In a small levelling valve, this part carries the rubber pad that shuts the air supply. Heights are from the valve seat, which faces down.

- Pad: 5 mm diameter, 0.5 mm thick, bonded on top of the part. It closes on a lip of 2.7 mm diameter.
- Guide: a bore of 7.3 mm, open at −1.0 mm, with its floor at −14.4 mm.
- Return spring: 4.8 mm outside, 3.0 mm long when solid. It stands at −15.0 mm and pushes up inside the guide.
- A stem pushes the pad down by up to 9.2 mm. Neither part nor spring may bottom.
- Force: up to 4 N from supply air at 0.7 MPa, and under 1 N from the spring when shut.
- Dry air, no lubricant.
- Needed: 300 a year.

Length is tight here. Pushed fully down, the part's top is at −9.7 mm, only 4.7 mm above the guide's floor. A length of 4 mm leaves 0.7 mm spare, and when shut the part still has 3.5 mm of its length in the guide.

The spring would not fit under a plain disc: only 1.3 mm would remain for 3.0 mm of solid wire. A pocket, 3 mm deep and 5.2 mm in diameter, takes the spring inside and leaves it 4.3 mm. It also centres the spring.

The outside is 7 mm, with 0.3 mm of play, so the part moves freely and the pad can settle on the lip. The flat top has room for the 5 mm pad and its adhesive.

It is turned from C360 brass bar, which runs dry in clean air without rusting.

The model, in OpenSCAD:

```openscad
// Poppet. Its spring and the supply's pressure hold its pad on the seat.
// Here z = 0 is its underside, where the pocket opens; when shut, that lies 4.5 mm below the seat

$fn = 96;

POPPET_D = 7;
POPPET_L = 4;
SPRING_SEAT_D = 5.2;
POPPET_POCKET_L = 3;
FINE_EDGE = 0.25;
eps = 0.01;

module chamfered_cylinder(d, h, c) {
    rotate_extrude()
        polygon([
            [0, 0],
            [d / 2 - c, 0],
            [d / 2, c],
            [d / 2, h - c],
            [d / 2 - c, h],
            [0, h]
        ]);
}

module poppet() {
    difference() {
        chamfered_cylinder(POPPET_D, POPPET_L, FINE_EDGE);
        translate([0, 0, -eps])
            cylinder(d = SPRING_SEAT_D, h = POPPET_POCKET_L + eps);
    }
}

poppet();
```
